- Removable cover over the oil filter and filler of a machine's tank.
- It lies on a flat steel roof, 6.35 mm thick, over an opening of 195 × 820 mm with 20 mm corners. Datum: the opening's middle, x across its short side.
- The roof bends down at x +136. Ballast plates stand at x −132 and at y ±455.
- Opened at each oil service by one person, with common tools.
- Keeps out dripping water and stone dust; nobody stands on it.
- 12 a year.

This is a lid for rare use, so I make it a flat sheet with six screws and no hinge. A hinge would need room that the ballast plates take.

Laser-cut 3.04 mm mild steel weighs 5 kg at this size, which one hand can lift. The sheet is 240 × 875 mm. It laps the opening by 22.5 mm on the long sides and 27.5 mm at the ends, and stays 12 mm or more from the ballast and the bend.

Four 6.6 mm holes at x ±77.5, y ±423 take M6 screws into threads in the roof, beyond the opening's ends. Without a seal the hatch would miss the brief: on a flat roof with ballast on three sides, drips stand and can creep under the lap, and dust gets in wherever the sheet doesn't lie quite flat. So a strip of soft closed-cell foam, 8 mm wide and 4 mm thick, is glued under it all the way round, between the opening and the screws. With screws at the ends alone, 846 mm apart, the sheet would bow and barely press on the strip along its long sides. Two more 6.6 mm holes at x ±111, y 0 therefore hold these down, and I ask the roof's designer for two M6 threads to match. All six screws are 12 mm long: the sheet, and the strip squeezed to 2 mm, take 5 mm of that and leave 7 mm for the roof's 6.35 mm. Their threads go right through the roof outside the strip, so they go in with medium thread locker each time, which keeps water from seeping down them. Corners are rounded by 10 mm. Bare hands lift the sheet, so its outline is broken by 0.4 mm on both faces, by hand. Then it is painted against rust, and the strip is glued on last.

The model, in build123d:

```python
"""Roof hatch."""

from build123d import *

T3 = 3.04
EDGE_BREAK = 0.4  # bare hands lift the sheet
CLEAR = {3: 3.4, 5: 5.5, 6: 6.6, 8: 9, 10: 11, 12: 13.5, 16: 17.5, 20: 22, 24: 25}


def grid(xs, ys):
    return [(x, y) for x in xs for y in ys]


def corners(length, width, x=0.0, y=0.0):
    return grid((x - length / 2, x + length / 2), (y - width / 2, y + width / 2))


ROOF_HATCH = (195, 820)
ROOF_HATCH_SCREWS = corners(155, 846) + grid((-111, 111), (0,))  # the last two press the long sides onto the foam strip


def discs(points, d, mode=Mode.ADD):
    with Locations(*points):
        Circle(d / 2, mode=mode)


def holes(points, d):
    discs(points, d, Mode.SUBTRACT)


with BuildPart() as part:
    with BuildSketch():
        RectangleRounded(ROOF_HATCH[0] + 45, ROOF_HATCH[1] + 55, 10)
        holes(ROOF_HATCH_SCREWS, CLEAR[6])
    extrude(amount=T3)
    flats = part.faces().filter_by(Plane.XY)
    chamfer([edge for face in flats for edge in face.outer_wire().edges()], EDGE_BREAK)

result = part.part
```
